Design the foot by which a robot's formed ABS front shell stands on its steel base plate. Two are bonded inside the shell, 28.5 degrees to either side of the front, and they alone set its height.

Heights are from the floor, radii from the robot's axis. The plate's top is at 43 mm and its rim at 258 mm radius. An M4 screw comes up through the plate at radius 245, in a slot that lets it move 2.5 mm fore or aft. The shell's lower edge is at 50 mm; its inside face is at about 277 mm radius there and 284 at 100 mm height.

Each foot carries some 25 N of shell and screen, and takes a 50 N knock from a shoe. It must not be seen below the edge. The shell comes off for repair, so the thread must last. 200 a year.

The shell hangs outside the plate's rim, so the block needs a foot on the plate and an arm that reaches out and up to the shell. I print it in ABS, which bonds well to the ABS shell and needs no tool for 200 a year.

The foot is 13 mm high, which leaves depth for a brass M4 insert from below. The arm's outer face copies the shell's curve from 54 to 100 mm height, less 0.1 mm for glue. Starting 4 mm above the edge keeps the arm out of sight. The foot has to reach the plate, 7 mm below the edge, and its rim end lies 23 mm behind the shell's outside. The edge therefore hides it only from eyes that look down by more than 17 degrees: a standing visitor's, 1.6 m up, as far as 5 m away. From farther off a strip of the foot shows, so it must be printed in black ABS, to be lost in the shadow under the shell.

The block is 24 mm wide with one profile throughout, so it prints lying on its side. The layers then run along foot and arm, and a knock bends them instead of peeling them apart. At the neck, about 12 mm thick, 50 N at the arm's top, 49 mm higher, gives about 4 MPa.

The part in CadQuery (millimetres):

```python
"""Hem block."""

import math
import cadquery as cq

HEM = 50
TOP = 1070
WALL = 4
BODY_ROWS = [(15, 273, 273, 2), (50, 281, 281, 2), (100, 288, 288, 2), (146, 287, 287, 2), (211, 279, 272, 2), (284, 267, 245, 2.06),
             (360, 256, 221, 2.17), (470, 244, 201, 2.3), (600, 233, 189, 2.43), (738, 220, 180, 2.55), (860, 215, 173, 2.62),
             (950, 213, 168, 2.66), (1000, 209, 160, 2.7), (1032, 198, 145, 2.7), (1055, 178, 122, 2.65), (1067, 140, 93, 2.5),
             (1070, 85, 60, 2.25), (1070, 35, 28, 2)]
DRAFT = 0.03  # slope at the seam, for the forming tool
CROWN_Z = 960  # above this the top leans away from the seam as well
GLUE = 0.1
PLATE_R = 258
PLATE_Z = 43
BLOCK_R = 245
HEM_BLOCK_W = 24
WING_ZS = (76, 100)
INSERT_L = {3: 4, 4: 6}

body_guide = cq.Edge.makeSpline([cq.Vector(a, b, z) for z, a, b, n in BODY_ROWS])


def body_row(t):
    """Half width, half depth, height and fullness at the share t of the way up the body."""
    a, b, z = body_guide.positionAt(t).toTuple()
    fullness = [lo[3] + (hi[3] - lo[3]) * (b - lo[2]) / (hi[2] - lo[2]) for lo, hi in zip(BODY_ROWS[3:], BODY_ROWS[4:]) if hi[2] <= b <= lo[2]]
    return a, b, z, fullness[0] if fullness else 2


def body_spot(row, u):
    a, b, z, n = row
    s, c = math.sin(math.radians(100 * u)), math.cos(math.radians(100 * u))
    r = (abs(s) ** n + abs(c) ** n) ** (-1 / n)
    y = -b * r * c
    crown = max(z - CROWN_Z, 0) / (TOP - CROWN_Z)
    return cq.Vector(a * r * s + DRAFT * y * s ** 9, y, z + DRAFT * y * crown ** 3)


def body_skin(wall=0, count=56, across=27):
    """The front half of the body, running a little past the seam, taken wall inside its surface."""
    wires = []
    for i in range(count):
        t, points = i / (count - 1), []
        row, above, below = body_row(t), body_row(min(t + 0.002, 1)), body_row(max(t - 0.002, 0))
        for k in range(across):
            u = 2 * k / (across - 1) - 1
            sideways = body_spot(row, u + 0.005) - body_spot(row, u - 0.005)
            upward = body_spot(above, u) - body_spot(below, u)
            points.append(body_spot(row, u) - sideways.cross(upward).normalized() * wall)
        if i in (0, count - 1):  # the end sections stay flat
            first, middle, last = points[0], points[across // 2], points[-1]
            normal = (middle - first).cross(last - first).normalized()
            points = [p - normal * (p - first).dot(normal) for p in points]
        wires.append(cq.Wire.assembleEdges([
            cq.Edge.makeSpline(points, parameters=list(range(across))),
            cq.Edge.makeLine(points[-1], points[0]),
        ]))
    return cq.Workplane(obj=cq.Solid.makeLoft(wires))


def foot_block(width, lean, skin):
    """A bracket that is glued to the skin of a shell at +x, and stands on the base plate; the hem hangs free."""
    return (
        cq.Workplane("XZ")
        .polyline([(BLOCK_R - 10, PLATE_Z), (PLATE_R, PLATE_Z), (lean + 6, HEM + 4), (PLATE_R + 60, HEM + 4), (PLATE_R + 60, WING_ZS[1]),
                   (lean + 6, WING_ZS[1]), (lean, 70), (BLOCK_R + 10, PLATE_Z + 13), (BLOCK_R - 10, PLATE_Z + 13)])
        .close()
        .extrude(width / 2, both=True)
        .intersect(skin.translate((-GLUE, 0, 0)))
    )


block = foot_block(HEM_BLOCK_W, 268, body_skin(WALL).rotate((0, 0, 0), (0, 0, 1), 90))

# The pocket for an M4 heat-set insert, with room for the screw's tip
result = (
    block.faces("<Z")
    .workplane(origin=(BLOCK_R, 0, PLATE_Z))
    .cboreHole(4 + 0.4, 4 + 1, INSERT_L[4] + 1, depth=INSERT_L[4] + 2.5)
)
```
